Below a micro servo's output gear, one shaft must steady the output, carry a free gear and turn the position sensor. 20,000 a year. Datum: the top face of the bush it runs in, z up.

- Bush: bore 1.22 mm, bearing from z -0.1 to -1.6, with a mouth of 1.42 at the top. It takes 85 N sideways at peak. A push on the horn must also end on its top face, after 0.1 mm of end play.
- Free gear: bore 1.63 mm, z 0 to 2.65, greased.
- Output socket above: from z 2.8 to at least 6.2. It is 1.57 mm round for 2 mm, then has a flat 0.54 from the axis.
- Sensor rotor: z -2.7 to -5.7, with a D-shaped hole for a 1.2 mm shaft, flat 0.35 from the axis, and a cone for the first 0.9 mm.

The two flats must face the same way, or the sensor's middle is lost.

Bending decides this one. 85 N at the bush acts 3.65 mm from the socket's mouth, and on 1.6 mm that gives 85 × 3.65 / 0.40, or 750 to 800 MPa. So the shaft is 420 stainless hardened to 52 HRC, and it has no step at the socket's mouth, where the stress peaks.

It is headed to shape, hardened, then ground with its flats, since both bearing diameters need a hard, true surface.

The 1.6 mm part is 6.1 mm long and the 1.2 mm tail 5.6 mm. The shoulder between them stands 0.1 mm above the bush and takes the push. Its corner has a 0.1 mm radius, which the bush's mouth clears.

The upper flat is 1.4 mm long and keys the output. The lower one is 2.5 mm long and turns the sensor. The tail's end narrows to 0.7 mm, to find the rotor's hole.

The model, in FreeCAD:

```python
"""Sensor shaft. Its shoulder lies at 0, which is 0.1 above the bush's top face, the brief's datum."""

import FreeCAD as App
import Part
from FreeCAD import Vector

lead_in = 0.15
shaft_d, shaft_l, tail_d, tail_l = 1.6, 6.1, 1.2, 5.6
neck_r, point_d, point_l = 0.1, 0.7, 0.4
key_y, key_l, tail_flat_y, tail_flat_l = 0.55, 1.4, 0.38, 2.5


def level(part, z):
    """The round edges that lie at one height."""
    return [e for e in part.Edges if isinstance(e.Curve, Part.Circle) and abs(e.CenterOfMass.z - z) < 1e-4]


def turned(profile):
    """The half section of a round piece from (diameter, height) corners."""
    points = [Vector(d / 2, 0, z) for d, z in profile]
    return Part.Face(Part.makePolygon(points + points[:1]))


shaft_profile = [(point_d, -tail_l), (tail_d, point_l - tail_l), (tail_d, 0), (shaft_d, 0), (shaft_d, shaft_l - 2 * lead_in), (shaft_d - 2 * lead_in, shaft_l)]

section = turned([(0, -tail_l), *shaft_profile, (0, shaft_l)])
shaft = section.revolve(Vector(0, 0, 0), Vector(0, 0, 1), 360)
neck = min(level(shaft, 0), key=lambda e: e.Curve.Radius)
shaft = shaft.makeFillet(neck_r, [neck])
for y, z, long in ((key_y, shaft_l - key_l, key_l), (tail_flat_y, -tail_l, tail_flat_l)):
    shaft = shaft.cut(Part.makeBox(shaft_d, shaft_d, long, Vector(-shaft_d / 2, y, z)))

result = shaft
Part.show(result)
```
